Top shell of a window cleaning robot, and what the user holds. Datum: body centre on the glass; x along the body, z off the glass; mm.
- Meet the lower shell at z 36: end radii 68.5 about x ±75, waist half-width 61.5. Its lip is 2 high, 1 thick, set in 1.2.
- Close on six posts, holed for 2.9 screws from below: (±102.5, ±52), top z 44; (-22, ±52.5), top z 33.
- Take a 15.6 button at x 48, its flange stopping at z 60.6; a 19.2 x 40.7 window at x 71; three 4.8 lenses at x 89, y 0 and ±10.5. Window and lens flanges bear at z 62.
- Hold the tank down at z 52.8, near (120, ±18), and a 5.4 wide strain relief at x -135, its flange top at z 53.
- Clear fan screws at z 61.2; stay below z 75.
- Release 2 l/s of air.
- Let one hand lift 1.1 kg.
- 30,000 a year.

One hand has to lift the robot, so each side of the waist has a finger recess. Their back walls stand about 80 mm apart, and a lip along the top of each keeps fingers from sliding off. The wall leans back as it rises, so a lip that overhangs by only 1.2 mm, 41.2 mm from the middle, would stand just 0.4 mm proud of the wall below it, at 40.8, and wet fingers could slip. The lip's overhang in RECESS is therefore 2.3 mm at z 59.5 and 2.8 mm at z 64, which brings it to 42.3 and gives fingers a true 1.5 mm.

The air leaves through the same walls, in eleven slots of 2.2 x 9.2 mm a side. That is about 420 mm² in all, so 2 l/s leaves at under 5 m/s.

The shell is moulded in ABS with 2 mm walls, which puts the roof at z 64. Lips and slots are undercuts, and one slide a side forms recess, lip and slots together.

Inside, six bosses with 2.3 mm pilots come down to the posts. Two ribs reach down to the tank, and a collar guides the button and stops its flange. A rebate takes the lower shell's lip with about 0.2 mm of play. The notch for the strain relief is open at the end, with a cheek on each side that bears on the flange.

The part in CadQuery (millimetres):

```python
"""Cover."""

import math
import cadquery as cq

PAD_X = 75
END_R, WAIST = 68.5, 61.5
SEAM_Z = 36
CREASE_Z = 54
TOP_Z = 64
CREASE_R = 67.5
PLATEAU_R = 22.5
RECESS_Z, RECESS_FLARE, LIP_L = 43.5, 73, 26  # finger recess: floor, angle of its ends, length of the grip lip
RECESS = [  # z, y and half length of the back wall, corner radius, overhang of the lip, slope of the wall
    (RECESS_Z, 49, 15, 7, 0, 0), (44, 46, 16, 10, 0, 20), (46, 43.5, 18, 13, 0, 50), (49, 42, 20, 15, 0, 68),
    (53, 41, 21, 17, 0, 77), (56.5, 40.5, 21.5, 17.5, 0.3, 80), (59.5, 40, 21.5, 18, 2.3, 82), (TOP_Z, 39.5, 21.5, 19, 2.8, 85)]
SLOTS, SLOT_PITCH, SLOT_W, SLOT_H, SLOT_Z = 11, 4.5, 2.2, 9.2, 51.7
BUTTON_X, BUTTON_D = 48, 16
WINDOW_X, WINDOW_L, WINDOW_W, WINDOW_R = 71, 19.5, 41, 8.5
LENS_X, LENS_PITCH, LENS_D = 89, 10.5, 5
NOTCH_X, NOTCH_W, NOTCH_Z = -134, 5.8, 53
WALL = 2
RIB = 1.2
DRAFT = 1
LIP = 2
LEAD_IN = 0.3
ROOF_Z = TOP_Z - WALL
TANK_X = 109.4
TANK_TOP = 52.8
BUTTON_STOP = 60.6
CORD_X = -135.2
RELIEF_D = 5.4
RELIEF_TOP = 58
PILOT_D = 2.3
BOSS_D = 6
COVER_SCREWS = [(s * 102.5, t * 52, 42) for s in (1, -1) for t in (1, -1)] + [(-22, t * 52.5, 31) for t in (1, -1)]


def polar(r, angle):
    return r * math.cos(math.radians(angle)), r * math.sin(math.radians(angle))


def lean(height, angle=DRAFT):
    return abs(height) * math.tan(math.radians(angle))


def both_sides(piece):
    """A piece together with its copy half a turn about z."""
    return piece.union(piece.rotate((0, 0, 0), (0, 0, 1), 180))


LENSES = [(LENS_X, k * LENS_PITCH) for k in (-1, 0, 1)]


def prism(outline, z0, z1):
    """Extrudes an outline from z0 down to z1; it narrows toward z1 by the draft."""
    return outline.extrude(z0 - z1, taper=DRAFT).mirror("XY").translate((0, 0, z0))


def rounds(x, y, d, z0, z1, draft=DRAFT):
    """A boss or cored hole: d across at z1, and wider by the draft toward z0."""
    return cq.Solid.makeCone(
        d / 2 + lean(z1 - z0, draft), d / 2, abs(z1 - z0), cq.Vector(x, y, z0), cq.Vector(0, 0, z1 - z0)
    )


def cored(x, y, d, mouth, floor):
    """A deep hole on a tapered pin, d across halfway down."""
    return rounds(x, y, d - lean(mouth - floor, 0.6), mouth, floor, 0.6)


def lead_in(x, y, d, z):
    """Chamfers the mouth of a hole that runs from z upward."""
    return cq.Solid.makeCone(d / 2 + LEAD_IN, d / 2 - 0.2, LEAD_IN + 0.2, cq.Vector(x, y, z), cq.Vector(0, 0, 1))


def hull(section):
    """The waisted solid with the given section, in (r, z) from a pad's axis."""
    bay = (PAD_X**2 + WAIST**2 - END_R**2) / (2 * (END_R - WAIST))
    angle = math.degrees(math.asin(PAD_X / (bay + END_R)))
    wire = (
        section.rotate((0, 0, 0), (1, 0, 0), 90)
        .rotate((0, 0, 0), (0, 0, 1), 90 + angle)
        .translate((PAD_X, 0, 0))
        .val()
    )
    end, waist = [
        cq.Solid.revolve(wire, [], arc, cq.Vector(x, y, 0), cq.Vector(x, y, -1))
        for x, y, arc in ((PAD_X, 0, 180 + 2 * angle), (0, WAIST + bay, 2 * angle))
    ]
    return both_sides(cq.Workplane(obj=end).union(cq.Workplane(obj=waist)))


def cover_hull(inset=0):
    crease = (CREASE_R - inset, CREASE_Z - 0.65 * inset)
    section = (
        cq.Workplane("XY")
        .moveTo(0, TOP_Z - inset)
        .lineTo(PLATEAU_R, TOP_Z - inset)
        .tangentArcPoint(crease, relative=False)
        .lineTo(END_R - inset, SEAM_Z)
        .lineTo(0, SEAM_Z)
        .close()
    )
    corner = section.vertices(cq.selectors.NearestToPointSelector((*crease, 0))).vals()
    return hull(cq.Workplane(obj=section.val().fillet2D(3 - inset, corner)))


def recess(skin=0):
    """The scoop of the right finger recess, or with skin the wall behind it."""
    sections = []
    for z, back, half, r, lip, slope in RECESS:
        down, out = polar(skin, slope)
        back, r, mouth = out - back, r + out, -END_R - 5
        crest = back - (0 if skin else lip)
        dx, dy = polar(r, 90 - RECESS_FLARE)
        mx, my = polar(r, 90 - RECESS_FLARE / 2)
        x, y = half + dx, back - r + dy
        flared = x + lean(y - mouth, 90 - RECESS_FLARE)
        rim = (
            cq.Workplane("XY", origin=(0, 0, z - down))
            .moveTo(-LIP_L / 2, crest)
            .lineTo(LIP_L / 2, crest)
            .spline([(half, back)], tangents=[(1, 0), (1, 0)], includeCurrent=True)
            .threePointArc((half + mx, back - r + my), (x, y))
            .lineTo(flared, mouth)
            .lineTo(-flared, mouth)
            .lineTo(-x, y)
            .threePointArc((-half - mx, back - r + my), (-half, back))
            .spline([(-LIP_L / 2, crest)], tangents=[(1, 0), (1, 0)], includeCurrent=True)
            .close()
        )
        sections.append(rim.val())
    return cq.Workplane(obj=cq.Solid.makeLoft(sections))


def vent_slots():
    """The exhaust slots through the right recess."""
    return (
        cq.Workplane("XZ", origin=(0, -35, SLOT_Z))
        .rarray(SLOT_PITCH, 1, SLOTS, 1)
        .slot2D(SLOT_H, SLOT_W, 90)
        .extrude(15)
    )


def notch():
    width = NOTCH_W + 2 * lean(TOP_Z - NOTCH_Z)
    return prism(cq.Workplane("XY").center(NOTCH_X - 7.5, 0).slot2D(15 + width, width), TOP_Z, NOTCH_Z)


room = cover_hull(WALL).cut(both_sides(recess(WALL)))
# Screw bosses, ribs that hold the tank down, cheeks over the strain relief's flange, and the button's guide
for x, y, seat in COVER_SCREWS:
    top = TOP_Z if abs(x) > PAD_X else RECESS_Z
    room = room.cut(rounds(x, y, BOSS_D, top, seat + WALL))
for way in (1, -1):
    rib = cq.Workplane("XY").center(TANK_X + 11, way * 18).rect(14, RIB + 0.3)
    cheek = cq.Workplane("XY").center(CORD_X - 0.8, way * (NOTCH_W / 2 + 0.8)).rect(RELIEF_D + 1.6, 2.4)
    room = room.cut(prism(rib, TOP_Z, TANK_TOP)).cut(prism(cheek, RELIEF_TOP, NOTCH_Z))
room = room.cut(rounds(BUTTON_X, 0, BUTTON_D + 3, TOP_Z, BUTTON_STOP))

cover = cover_hull().cut(both_sides(recess())).cut(room)
for x, y, seat in COVER_SCREWS:
    if seat + WALL < SEAM_Z:
        cover = cover.union(rounds(x, y, BOSS_D, RECESS_Z - 1, seat + WALL))
# Rebate for the chassis's lip
rebate = cq.Workplane("XY").polyline([
    (END_R - 2.5, SEAM_Z), (END_R - 0.95, SEAM_Z),
    (END_R - 1.05, SEAM_Z + LIP + 0.1), (END_R - 2.5, SEAM_Z + LIP + 0.1),
]).close()
cover = cover.cut(hull(rebate))
for x, y, seat in COVER_SCREWS:
    cover = cover.cut(cored(x, y, PILOT_D, seat + WALL, seat + (14 if abs(x) > PAD_X else 11)))
    cover = cover.cut(lead_in(x, y, PILOT_D, seat + WALL))
cover = cover.cut(both_sides(vent_slots())).cut(notch())

button_hole = cq.Workplane("XY", origin=(BUTTON_X, 0, BUTTON_STOP)).circle(BUTTON_D / 2).extrude(TOP_Z - BUTTON_STOP)
cover = cover.cut(button_hole).cut(lead_in(BUTTON_X, 0, BUTTON_D - 0.2, BUTTON_STOP))

lens_holes = (
    cq.Workplane("XY", origin=(0, 0, ROOF_Z - 1))
    .pushPoints(LENSES)
    .circle(LENS_D / 2)
    .extrude(TOP_Z - ROOF_Z + 1)
)
cover = cover.cut(lens_holes)
for x, y in LENSES:
    cover = cover.cut(lead_in(x, y, LENS_D, ROOF_Z))

window = (
    cq.Workplane("XY", origin=(WINDOW_X, 0, ROOF_Z - 1))
    .rect(WINDOW_L, WINDOW_W)
    .extrude(TOP_Z - ROOF_Z + 1)
    .edges("|Z")
    .fillet(WINDOW_R)
)
cover = cover.cut(window)

result = cover
```
